- Gives a levelling foot its thread at the bottom of a table leg.
- The leg is MDF. Its lower end is a level face, 150 mm long and 25 mm thick, with a vertical hole of 10.5 mm, 85 mm deep, in the middle.
- The foot's M10 × 1.5 stud passes through the plate into that hole, which steadies it sideways.
- At the table's lowest setting, a nut on the stud comes to 6 mm below the leg's end.
- Worst load: an adult leaning over one corner plus that foot's share of the table, about 900 N upward.
- When the table is lifted, only the foot's own weight pulls down.
- Turned now and then by hand; dry indoor floor, some mopping.
- 20,000 a year.

MDF can't hold a machine thread that is turned under load, so the thread goes into steel: S235, 5 mm thick, blanked, then drilled, tapped and zinc-plated. Five millimetres give 3.3 turns of M10, and 900 N shears that thread at under 10 MPa. The plate also stays within the 6 mm above the nut.

The plate is 100 × 20 mm. That keeps it 2.5 mm inside both faces of the 25 mm leg and spreads 900 N to about 0.5 MPa on the MDF.

The load presses the plate against the leg, so its screws only keep it in place. There are four, at 20 and 40 mm either side of the stud, well away from its hole. Their 5 mm holes are countersunk, and the corners are rounded to 4 mm.

CAD program (FreeCAD, mm):

```python
"""Foot plate, drawn upside down: z = 0 lies against the leg's end, and the countersunk face looks to the floor."""

import FreeCAD as App
import Part
from FreeCAD import Vector

WOOD_HOLE = 5
WOOD_HEAD = 8
FOOT_PLATE = (100, 20, 5)
PLATE_R = 4
PLATE_SCREW_X = (20, 40)
M10 = (10, 16)
SIGNS = (1, -1)
PLATE_HOLES = [(s * x, 0) for s in SIGNS for x in PLATE_SCREW_X]

length, width, thickness = FOOT_PLATE
plate = Part.makeBox(length, width, thickness, Vector(-length / 2, -width / 2, 0))
upright = [e for e in plate.Edges if abs(e.tangentAt(e.FirstParameter).z) > 0.99]
plate = plate.makeFillet(PLATE_R, upright)

plate = plate.cut(Part.makeCylinder(M10[0] / 2, thickness))

# 90 degree countersinks: as deep as the radius grows
sink = (WOOD_HEAD - WOOD_HOLE) / 2
for x, y in PLATE_HOLES:
    plate = plate.cut(Part.makeCylinder(WOOD_HOLE / 2, thickness, Vector(x, y, 0)))
    plate = plate.cut(
        Part.makeCone(WOOD_HOLE / 2, WOOD_HEAD / 2, sink, Vector(x, y, thickness - sink))
    )

result = plate.removeSplitter()
Part.show(result)
```
